- Closes a service opening in the flat steel side wall of an outdoor vehicle.
- Opening: 100 wide x 56 high. All positions are from its centre.
- Threads in the wall: six blind M5, at X -62, 0 and 62, Y ±39.
- Seal: flat rubber, 1 mm thick, to be squeezed evenly to 0.8. It reaches 21 mm past the opening at the ends, and 20 mm above and below.
- Must keep out water jets (IP65) and come off with one hex key.
- 80 a year, four on each vehicle.

A thin rubber seal needs even pressure more than it needs force. The six screws stand at most 78 mm apart. A flat 2 mm plate without a folded rim is too limp for this seal. Solid rubber with a modulus of about 3 N/mm² takes at least 0.6 N/mm² to go from 1 mm to 0.8, which is 12 N on each mm of a 20 mm wide rim. Over 78 mm that would bow a 50 mm wide strip of the plate by 0.5 mm, even with its ends held fast, and the whole squeeze is only 0.2. Midway between those screws the rubber is hardly pressed, so the even squeeze is missed.

A thicker plate or a folded rim doesn't cure this. The wall behind the seal is 2 mm steel, only three times as stiff as this plate, and the same load would bow a like strip of it by about 0.17 mm. Soft closed-cell rubber presses far less, but at 1 mm its own thickness can vary by as much as the 0.2 of squeeze. So there is no sure cure with the 1 mm seal of the brief.

The lead engineer has to decide, before the hatch is made, whether the seal may be thicker. What is then asked of the seal's designer is soft closed-cell EPDM in the same outline, 3 mm thick (0.05 N/mm² at a third), with a spacer 2 mm high and 10 mm across round each screw to hold it at 2. Its 1 N per mm bows the plate by about 0.2 mm at most, out of 1 mm of squeeze. The plate suits that seal without a change, and M5 x 10 screws still hold by about 5 mm of thread. A water jet test must still show that it keeps the water out. The model is the plate alone; seal and spacers are pieces of their own.

The plate is 142 x 96, the same outline as the seal, so no rubber stands out. That leaves 9 mm from each screw's centre to the edge. The holes are 5.5 mm for M5, and the corners have a 4 mm radius for the hands that take it off.

5052-H32 resists weather and is light to hold while the screws go in. The part is laser-cut in one pass, with no bending.

The model, in FreeCAD:

```python
"""Hatch."""

import FreeCAD as App
import Part
from FreeCAD import Vector

CLEAR = {2: 2.4, 3: 3.4, 4: 4.5, 5: 5.5, 6: 6.6, 8: 9, 10: 11}
SKIN = 2
HATCH = (142, 96)
HATCH_SCREWS = [(x, z) for x in (-62, 0, 62) for z in (-39, 39)]


def plate(length, width, thickness, radius):
    box = Part.makeBox(length, width, thickness, Vector(-length / 2, -width / 2, 0))
    corners = [e for e in box.Edges if abs(e.CenterOfMass.z - thickness / 2) < 1e-6]
    return box.makeFillet(radius, corners)


def holes(shape, spots, d, depth):
    return shape.cut([Part.makeCylinder(d / 2, depth, Vector(x, y, 0)) for x, y in spots])


part = plate(*HATCH, SKIN, 4)
part = holes(part, HATCH_SCREWS, CLEAR[5], SKIN)

result = part
Part.show(result)
```
